- The outer lid of a transfer cart's body, 1,600 x 1,000 mm in plan. It must come off sideways, to the right, while a loaded platform stands above it.
- Datum: x forward and y left from the body's middle, z from the floor.
- Platform underside: z = 507.
- Four lift tubes, 52 mm across, stand at x = ±400, y = ±200 and stay in place.
- A fixed centre panel, top at z = 498.5, fills x = ±480 from y = -265 to the left side. The lid must lap it against drips.
- The panel's ears lie over the lid's left rim, with M5 screws at x = ±500, z = 455 and 483.
- Laser scanners look out below z = 440.
- Quarter-round corner strips, 75 mm outside radius, and a flat frame under the rim complete the lid.
- 30 a year, indoors.

To slide right past fixed tubes, the lid has to be open on its left. It is a U in plan, cut from one 1.5 mm DC01 sheet with its rims folded down.

The top lies at 500 mm, 7 mm under the platform, and the rims end at 440, just above the scanners' view. The opening is 910 mm wide and starts at y = -240, so the sheet laps the centre panel by 25 mm on three sides and clears the tubes by 14 mm or more. In the left rim the gap widens to 964 mm, 2 mm clear of the panel on each side.

The folded rims stop short of the corners, because a brake cannot fold a 75 mm round. The corner strips are welded in there. Bend reliefs stay open at the rims' ends. Four holes in the left rim take pressed-in M5 nuts, so all the screws are worked from one side. Upright slots of 20 x 6 mm are cut in the long rims.

CAD program (CadQuery, mm):

```python
"""Top cover; here z = 0 is its top face, 500 mm above the floor."""

import cadquery as cq

SIDES = (-1, 1)
CLINCH_HOLE = {4: 5.4, 5: 6.4}
BODY_L, BODY_W, BODY_R, SKIN = 1600, 1000, 75, 1.5
END_X, SIDE_Y = BODY_L / 2, BODY_W / 2
CORNER_X, CORNER_Y = END_X - BODY_R, SIDE_Y - BODY_R
RIM_Z = 440
COVER_Z = 500
CENTRE_X = 480
CENTRE_Y = -265
COVER_LAP = 25
COVER_GAP = 2
RIM_SCREWS = [(s * (CENTRE_X + 20), z) for s in SIDES for z in (455, 483)]
RIM_SLOT_X, RIM_SLOT_Z, RIM_SLOT = (-550, -325, 325, 550), 470, (20, 6)


def folded(plane, span, height, run, t=SKIN):
    """A strip with its outer face on z = 0 and both ends folded down, with inside radius t."""
    edge, r = span / 2, 2 * t
    return (
        cq.Workplane(plane)
        .moveTo(-edge, -height)
        .lineTo(-edge, -r)
        .tangentArcPoint((-edge + r, 0), relative=False)
        .lineTo(edge - r, 0)
        .tangentArcPoint((edge, -r), relative=False)
        .lineTo(edge, -height)
        .lineTo(edge - t, -height)
        .lineTo(edge - t, -r)
        .tangentArcPoint((edge - r, -t), relative=False)
        .lineTo(-edge + r, -t)
        .tangentArcPoint((-edge + t, -r), relative=False)
        .lineTo(-edge + t, -height)
        .close()
        .extrude(run / 2, both=True)
    )


def tray(length, width, height, flange_l, flange_w):
    """A sheet with its outer face on z = 0 and four flanges folded down."""
    return folded("XZ", length, height, flange_w).union(folded("YZ", width, height, flange_l))


# bend reliefs stay open at the flanges' ends
side_strips = (
    cq.Workplane("XY")
    .pushPoints([(0, s * (SIDE_Y - 1.5 * SKIN)) for s in SIDES])
    .rect(2 * CORNER_X, 3 * SKIN)
    .extrude(-SKIN)
)
end_strips = (
    cq.Workplane("XY")
    .pushPoints([(s * (END_X - 1.5 * SKIN), 0) for s in SIDES])
    .rect(3 * SKIN, 2 * CORNER_Y)
    .extrude(-SKIN)
)
sheet = (
    cq.Workplane("XY")
    .rect(BODY_L, BODY_W)
    .extrude(-SKIN)
    .edges("|Z")
    .fillet(BODY_R)
    .cut(side_strips)
    .cut(end_strips)
)

rim_slots = (
    cq.Workplane("XZ")
    .pushPoints([(x, RIM_SLOT_Z - COVER_Z) for x in RIM_SLOT_X])
    .slot2D(*RIM_SLOT, angle=90)
    .extrude(SIDE_Y, both=True)
)

# open to the left, round the centre panel
opening = (
    cq.Workplane("XY")
    .center(0, CENTRE_Y + COVER_LAP + BODY_W / 2)
    .rect(2 * (CENTRE_X - COVER_LAP), BODY_W)
    .extrude(RIM_Z - COVER_Z)
    .edges("|Z")
    .fillet(10)
)
flange_gap = (
    cq.Workplane("XY")
    .center(0, SIDE_Y - 3 * SKIN + BODY_W / 2)
    .rect(2 * (CENTRE_X + COVER_GAP), BODY_W)
    .extrude(RIM_Z - COVER_Z)
)

screw_holes = (
    cq.Workplane("XZ", origin=(0, SIDE_Y, 0))
    .pushPoints([(x, z - COVER_Z) for x, z in RIM_SCREWS])
    .circle(CLINCH_HOLE[5] / 2)
    .extrude(SKIN)
)

cover = (
    tray(BODY_L, BODY_W, COVER_Z - RIM_Z, 2 * (CORNER_X - SKIN), 2 * (CORNER_Y - SKIN))
    .union(sheet)
    .cut(rim_slots)
    .cut(opening)
    .cut(flange_gap)
    .cut(screw_holes)
)

result = cover
```
